- Free-running wheel that steadies a cart against the roof of the ball it drives.
- Datum: ball centre; x outward along the wheel's pin, z up.
- Running surface: smooth polycarbonate sphere, radius 33.5. Contact wanted at 49° from the vertical, so that the pair centres itself.
- Pin: 2 mm steel at z 14.2, greased. A 4 mm collar ends at x 19.7; a fork starts at x 27.4.
- Below: a circuit board, top at z 4.2; the wheel may sink 0.8.
- It passes through a window in a plate (z 7.2 to 8.7): x 21.2 to 27.2, 7.7 to each side of the pin, narrowing to 3.6 beyond x 24.8.
- Load 3 N on the tread, of which 2.3 N pushes inward; about 1,330 rpm.
- 400,000 a year.

The board sets the size: 14.2 − 4.2 − 0.8 leaves a radius of 9.2 mm, and I take 9. The sphere is met at a slant, so the tread is a dome of 10 mm radius whose contact lies at 49°, about 7.8 mm from the pin.

Acetal slides well on greased steel and moulds accurately. A solid wheel would sink as it cools and spoil the tread, so it is a hollow mushroom with a 1.3 mm face and four ribs of 0.9 mm behind it.

The inward push acts off the pin's axis and tries to tip the wheel. I therefore make the hub 7.4 mm long, nearly all the room between collar and fork, with 0.3 mm of end play. Its bore is 2.2 mm and its outside 4.6 mm, so its end face covers the collar.

The part in build123d (millimetres):

```python
"""Idler."""

import math
from functools import cache
from build123d import *

BALL_R = 73 / 2
SHELL_WALL = 3
TRACK_R = BALL_R - SHELL_WALL  # the inner face, on which wheels and idlers run
WALL = 1.3
LEAD_IN = 0.3
RUN_PLAY = 0.2
IDLER_Z, IDLER_R, IDLER_BACK_X, IDLER_FACE_R, IDLER_CROWN, IDLER_CONTACT = 14.2, 9, 22.9, 6.2, 10, 49
IDLER_NOSE_Z, IDLER_HUB_R, IDLER_HUB_X, IDLER_RIBS, IDLER_RIB_T = 0.65, 2.3, (19.7, 27.1), 4, 0.9
IDLER_PIN_D = 2


def sin(degrees):
    return math.sin(math.radians(degrees))


def cos(degrees):
    return math.cos(math.radians(degrees))


def crown(contact, radius, axle_z, squeeze=0.0):
    """A tread that touches the shell `contact` degrees from the vertical: gives its x at each radius of the wheel."""
    reach = TRACK_R + squeeze - radius
    x, r = reach * sin(contact), reach * cos(contact) - abs(axle_z)
    return lambda at: x + math.sqrt(radius**2 - (at - r) ** 2)


@cache
def make_idler():
    """A hollow mushroom; z runs outward along the pin, as x does in the brief, and z = 0 is the back of its rim, at x 22.9."""
    x_at = crown(IDLER_CONTACT, IDLER_CROWN, IDLER_Z)
    tread = [(r, x_at(r) - IDLER_BACK_X) for r in (IDLER_R - 0.25, (IDLER_R + IDLER_FACE_R) / 2, IDLER_FACE_R)]
    face, bore = tread[-1][1], (IDLER_PIN_D + RUN_PLAY) / 2
    inner, outer = (x - IDLER_BACK_X for x in IDLER_HUB_X)
    with BuildPart() as idler:
        with BuildSketch(Plane.XZ):
            with BuildLine():
                ThreePointArc((IDLER_R - 0.5, 0), (IDLER_R, IDLER_NOSE_Z), tread[0])
                ThreePointArc(*tread)
                Polyline(tread[-1], (IDLER_HUB_R, face), (IDLER_HUB_R, outer), (bore, outer), (bore, inner + LEAD_IN), (bore + LEAD_IN, inner), (IDLER_HUB_R - 0.1, inner),
                         (IDLER_HUB_R, face - WALL), (IDLER_FACE_R - 0.5, face - WALL), (IDLER_R - 1.4, 0.6), (IDLER_R - 1.3, 0), (IDLER_R - 0.5, 0))
            make_face()
        revolve(axis=Axis.Z)
        for k in range(IDLER_RIBS):
            with BuildSketch(Plane.XZ.rotated((0, 0, 360 * k / IDLER_RIBS))):
                Polygon((IDLER_HUB_R - 0.5, inner + 0.8), (IDLER_R - 1, 0.5), (IDLER_FACE_R, face - 0.7), (IDLER_HUB_R - 0.5, face - 0.7), align=None)
            extrude(amount=IDLER_RIB_T / 2, both=True)
    return idler.part


result = make_idler()
```
